Two of these stand in the front column of a serving robot and carry its trays, screens and head. Both sides should use the same piece: 8,000 a year.

1. Stands on a deck at height 228.8 mm; the head frame's upper bolt is at 973.5.
2. Its inner face lies against folded steel cross beams, its outer face against a foot gusset. M5 bolts pass right through from side to side, at heights 250, 315, 393, 417, 473, 497, 732, 756, 913, 937, 961 and 973.5.
3. 4 mm locating pins at 260, 305, 952 and 982.5.
4. Three cable clips on the outer face, at 450, 660 and 865.
5. Room: 30 mm fore and aft, 25 mm sideways, top at most 1,000.
6. Load: 46 N m, bending it backward, from the lower tray down to the gusset.
7. Bolts are tightened fully and must not crush it.

A long straight piece with one section and side holes is an extrusion: 6063-T6, 25.4 mm fore and aft by 19.05, sawn to 759 mm and drilled.

A plain tube would cave in under the bolts. I put two cells of 6.5 x 15 mm toward front and back and leave 8.4 mm solid between them. The 5.5 mm bolt holes run through that solid web, so the clamping force passes straight across. The clip screws bite in it too, through 3.3 mm holes.

The outer walls are 2 mm. Most of the metal that resists bending sits at front and back, while the holes lie on the neutral line and cost almost nothing. The section modulus at a hole is about 1,120 mm³, so 46 N m gives 41 MPa, well below what 6063-T6 bears.

The section is symmetrical and every hole goes through, so one piece serves left and right.

The part in build123d (millimetres):

```python
"""Upright."""

import math
from build123d import *

TRAY_Z = (525, 784)
T = 4.76
UPPER_Z = 224
UPPER_TOP = UPPER_Z + T
BEZEL_BEAMS = (405, 925)
FRAME_PIN = (4, 24)
UPRIGHT = (25.4, 19.05)
UPRIGHT_WALL = 2
UPRIGHT_TOP = 988
UPRIGHT_CELL = 6.5  # two cells; the bolts pass through the web between them
GUSSET_BOLTS = (250, 315)
GUSSET_PINS = (260, 305)
BEAM_PITCH = 24
TRAY_BEAMS = [z - 40 for z in TRAY_Z]
HEAD_BOLTS, HEAD_PINS = (961, 973.5), (952, 982.5)  # the pins set the head and carry its moment
CLIP_Z = (450, 660, 865)


def peg(at, way, length, d, draft=0.5):
    """A boss, pin or hole from at along way, which widens by its draft."""
    plane, far = Plane(at, z_dir=way), d / 2 + length * math.tan(math.radians(draft))
    return Solid.make_cone(d / 2, far, length, plane) if draft else Solid.make_cylinder(d / 2, length, plane)


def beam_bolts(beams):
    return [z + u * BEAM_PITCH / 2 for z in beams for u in (-1, 1)]


def upright_holes():
    return [(z, 5.5) for z in (*GUSSET_BOLTS, *beam_bolts(TRAY_BEAMS), *beam_bolts(BEZEL_BEAMS), *HEAD_BOLTS)] + [(z, 3.3) for z in CLIP_Z] + [(z, FRAME_PIN[0]) for z in GUSSET_PINS + HEAD_PINS]


with BuildPart() as upright:
    with BuildSketch(Plane.XY.offset(UPPER_TOP)):
        RectangleRounded(*UPRIGHT, 1)
        with GridLocations(UPRIGHT[0] - 2 * UPRIGHT_WALL - UPRIGHT_CELL, 0, 2, 1):
            RectangleRounded(UPRIGHT_CELL, UPRIGHT[1] - 2 * UPRIGHT_WALL, 1, mode=Mode.SUBTRACT)
    extrude(amount=UPRIGHT_TOP - UPPER_TOP)
    add([peg((0, -15, z), (0, 1, 0), 30, d, 0) for z, d in upright_holes()], mode=Mode.SUBTRACT)

result = upright.part
```
